In a small quadcopter a lithium pouch battery, 25 x 43 mm and 9 mm thick, slides in and out under a circuit board, and the board's underside needs a smooth, insulating face there. The bay is 26.1 mm wide between its rails and 10.4 mm high from floor to board, and the board covers 43.6 mm of its length, less its two corners at the mouth, which are cut off on a slant from 10.2 mm off the centreline at the board's end to 15 mm off it 3 mm further in; an old battery may have swollen to 10 mm and must still come out. One is fitted to each craft after soldering is finished, 100,000 a year.

Height is what's scarce: a swollen battery leaves only 0.4 mm under the board. A self-adhesive PET film of 0.2 mm takes half of that and leaves 0.2 mm free. It is smooth enough for the pouch to slide on, insulates well, and is tough for its thickness. A coat of varnish would be thinner, but repeated sliding would wear it through.

The film is die cut to 24 x 42 mm. That covers nearly all of the battery's path, and leaves about 1 mm to the rail on each side and 1.6 mm over the length, so that it can be placed by hand without riding up on anything. Rounded corners are there to keep a passing battery from peeling it, and the two at the mouth set their radius: with the film's end 0.4 mm inside the board's, corners of 1 mm would hang 0.24 mm over the board's slanted edge, where a battery can catch them. At 4 mm they lie 0.9 mm inside that edge. A film placed 0.4 mm too far out and 1 mm to one side uses up 0.87 mm of this, and still doesn't hang over.

The part in FreeCAD (millimetres):

```python
"""Cell liner."""

import FreeCAD as App
import Part
from FreeCAD import Vector

LINER_R = 4  # keeps the corners at the mouth inside the board's slanted edge
LINER = (24, 42, 0.2)

liner = Part.makeBox(*LINER, Vector(-LINER[0] / 2, -LINER[1] / 2, 0))
corners = [e for e in liner.Edges if abs(e.CenterOfMass.z - LINER[2] / 2) < 1e-4]
liner = liner.makeFillet(LINER_R, corners)

result = liner
Part.show(result)
```
